Inside a long machine bed, upright cross walls keep two side beams square to each other. Positions count from the wall's lower edge and its middle.

- The beams' inner faces are 1,947.3 mm apart, with 580 mm between the flanges. The wall joins both steel faces for good. Fillet welds up to 10 mm run along the beams in all four corners.
- A carriage that speeds up on the gantry pushes the bed's top sideways with up to 4.8 kN. One wall must bear it.
- Vacuum hoses, 56 mm across, run 520 mm up in four lanes at 140 mm pitch about the middle. One to three of them pass each wall.
- Cable troughs, 180 wide and 30 high, pass 745 mm from the middle, on one or both sides, and rest 30 mm up.
- Fitters reach through to lay the cables.
- Three a machine, 90 a year.

A closed plate would be stiffest, but hoses, troughs and arms must pass. I cut two windows of 760 x 420 mm and keep a 240 mm post between them. The windows take about 32 kg out of a 56 kg plate.

If the post took the whole push alone over the window's height, it would see 4,800 x 420 / (6.35 x 240² / 6) = 33 MPa. Its foot has only the 30 mm sills to hold it, so its head passes that moment to the band above the windows, half to each side. Where a hose hole leaves just strips of 30 and 20 mm of that band, the section modulus is 11,760 mm³ and the stress 4,800 x 420 / 2 / 11,760 = 86 MPa. S235 yields at 235 MPa, so plate of 6.35 mm is enough, and it welds to the beams.

The windows' lower edges lie 30 mm up, so they serve as sills for the troughs. Their corners have a 15 mm radius.

The hose holes are 80 mm across, which leaves room for a grommet round each 56 mm hose. Every wall has four, so all three are alike. The strip between holes and windows is 30 mm. All four corners of the plate are cut off by 15 mm to clear the beams' welds.

Everything is flat, so one laser cut makes the part.

The part in OpenSCAD (millimetres):

```openscad
// Bulkhead.

$fn = 96;

T6 = 6.35;
T13 = 12.7;
SIDES = [1, -1];  // right, left

function row(count, pitch, middle = 0) =
    [for (k = [0 : count - 1]) middle + pitch * (k - (count - 1) / 2)];

FOOT_TOP = 80;
WEB_H = 580;
WEB_X = 980;
BULKHEAD_WINDOW = [760, 420];
BULKHEAD_SILL = [500, 110];
HOSE_LANES = row(4, 140);
HOSE_Z = 600;
HOSE_HOLE = 80;

opening = BULKHEAD_WINDOW[1];
thickness = T6;
hoses = true;

plate_w = 2 * WEB_X - T13;
corner = 15;
window_r = 15;

module oblong(w, h, r) {
    offset(r = r)
        square([w - 2 * r, h - 2 * r], center = true);
}

module chamfered(w, h, c) {
    hull() {
        square([w - 2 * c, h], center = true);
        square([w, h - 2 * c], center = true);
    }
}

linear_extrude(height = thickness)
    difference() {
        translate([0, WEB_H / 2])
            chamfered(plate_w, WEB_H, corner);  // clears the beams' fillet welds

        for (side = SIDES)
            translate([side * BULKHEAD_SILL[0], BULKHEAD_SILL[1] + opening / 2 - FOOT_TOP])
                oblong(BULKHEAD_WINDOW[0], opening, window_r);

        if (hoses)
            for (x = HOSE_LANES)
                translate([x, HOSE_Z - FOOT_TOP])
                    circle(d = HOSE_HOLE);
    }
```
